A robot's 5.6 kg battery slides sideways into its torso, in the field, with grit about. Two of these parts carry it, one near the front and one near the back.

- Battery: stiff metal case, 245 long, underside 54 above the torso's base.
- Seats in the torso: ledges with their tops at 46. They start 103 each side of the middle and end at a wall at 118.3, with nothing between. The corner at that wall has a radius of 4, so the flat ends at 114.3.
- An upright face 50 from the middle backs each seat. It has an M3 thread 107 each side of the middle, at height 50, reached from the torso's open front or back.
- The case must not be scored, and must slide without grease.
- The part may reach 20 mm out from the upright face.
- 200 a year.

The part is a straight bearing strip, so I saw it from flat acetal bar. Acetal slides dry on metal and wears before the case does. Grit that beds into it can still score the case, so strips and case must be wiped before the pack slides in.

The height is fixed at 8, between ledge and battery, and is milled, because the bar's own tolerance would tilt the pack. The strip is 16 wide and 227 long, so its square ends stop 0.8 short of the radius in the seats' corners. Two holes of 4 run through its width at 107 each side. The screws therefore come from the open side of the torso, and no head lies in the sliding face: the heads and their washers, 7 across, stay below the case.

Holes and length leave the strip room to grow in heat. When all is 40 K warmer than at assembly, it outgrows the aluminium torso by 0.38 at each screw and 0.40 at each end. Usual 3.4 holes would leave only 0.2, and a strip of 228 only 0.3 before the corners: the screws would squeeze it, and it could bow. Holes of 4, with an M3 washer under each head, and a length of 227 leave 0.5 at the screws and 0.8 at the ends. The screws must be only lightly tightened, with threadlocker: pulled tight, they hold the strip by friction, and it can still bow.

Over the 206 between the ledges the strip is soft: a quarter of the pack's weight at mid-span, 14 N, bends it by about 1.3 mm. The top has no step, so the case still runs on. Once home, the stiff case bears on the ends, right over the ledges.

The part in OpenSCAD (millimetres):

```openscad
// Battery rail.
//
// x runs along the strip from its middle, y = 0 is the middle of its width (58 from the torso's middle), and z = 0 is the torso's base.

$fn = 96;
eps = 0.5;

BATTERY_Z = 54;
RAIL = [227, 16, 8];
RAIL_HOLE = 4;  // lets the strip grow in heat past its M3 screws, which have washers under their heads
LEDGE_X = 103;
RAIL_Z = BATTERY_Z - RAIL[2];  // the rails' seats are milled from the open front and back

difference() {
    translate([-RAIL[0] / 2, -RAIL[1] / 2, RAIL_Z])
        cube(RAIL);

    for (x = [-LEDGE_X - 4, LEDGE_X + 4])
        translate([x, 0, RAIL_Z + RAIL[2] / 2])
            rotate([90, 0, 0])
                cylinder(d = RAIL_HOLE, h = RAIL[1] + 2 * eps, center = true);
}
```
